Two long bearers run under the middle of a vehicle's load deck. Cross members keep them apart and carry the edges of the deck's covers.

1. The bearers are steel, 34.9 mm deep, with their facing sides 364.6 mm apart. Their tops carry the deck sheet; take that level as the datum.
2. Cover supports are welded on top, at the datum.
3. At the middle cross member a hatch latch turns its cam under the member and pulls up against it, 34.9 mm below the datum. The latch's 16 mm body stands 35 mm ahead of the member's centreline.
4. Load: 2,650 N downward at mid-span, and half as much again in a bump.
5. 60 pieces a year, welded in and coated with the frame.

The depth is given: the top must be level with the bearers, and the latch needs its face 34.9 mm lower. A rectangular tube of that depth does both with one square cut at each end.

I take 25.4 mm for the width. Its edge is then 12.7 mm from the centreline, and the latch's body begins at 27, so 14 mm stays free.

At mid-span the load makes 2,650 × 364.6 / 4 = 242 N m. With a 1.6 mm wall and rounded corners the section modulus is about 1,680 mm³, which gives 145 MPa, or 217 MPa in a bump. That is below the 235 MPa of S235, even without counting on the welded ends. The closed section also resists twisting when the latch pulls on one edge. There are no holes; the cover supports are welded on.

The model, in build123d:

```python
"""Tie. x runs across the vehicle and y points up. The origin is the middle of the tube, so the datum, the bearers' tops, is at y = 17.46."""

from build123d import *

TUBE_D = 34.925
TUBE_R = TUBE_D / 2
BEARER_W, BEARER_WALL = 25.4, 1.6
SEAM = 0.1  # fit-up gap of a welded seam
EAR = 8.5  # a coped tube ends this far short of the axis that it meets
BEARER_Y = 195
CUT = Mode.SUBTRACT


def trimmed(line, ends):
    """A tube's centre line as it is sawn: short of the axis at a "cope", with stock at a "mitre"."""
    points = [Vector(p) for p in line]
    moved = [p + (q - p).normalized() * {"cope": EAR, "mitre": -6, "square": 0}[end] for p, q, end in zip((points[0], points[-1]), (points[1], points[-2]), ends)]
    return [(p.X, p.Y) for p in (moved[0], *points[1:-1], moved[1])]


INNER_BEARER_Y = BEARER_Y - BEARER_W / 2
start = -INNER_BEARER_Y
end = INNER_BEARER_Y
ends = ("square", "square")

(a, _), (b, _) = trimmed([(start, 0), (end, 0)], ends)
with BuildPart() as part:
    with BuildSketch(Plane.YZ.offset(a)):
        RectangleRounded(TUBE_D, BEARER_W, 2 * BEARER_WALL)
        RectangleRounded(TUBE_D - 2 * BEARER_WALL, BEARER_W - 2 * BEARER_WALL, BEARER_WALL, mode=CUT)
    extrude(amount=b - a)
    for x, kind in zip((start, end), ends):
        if kind == "cope":
            with Locations((x, 0)):
                Cylinder(TUBE_R + SEAM, 2 * BEARER_W, mode=CUT)

result = part.part
```
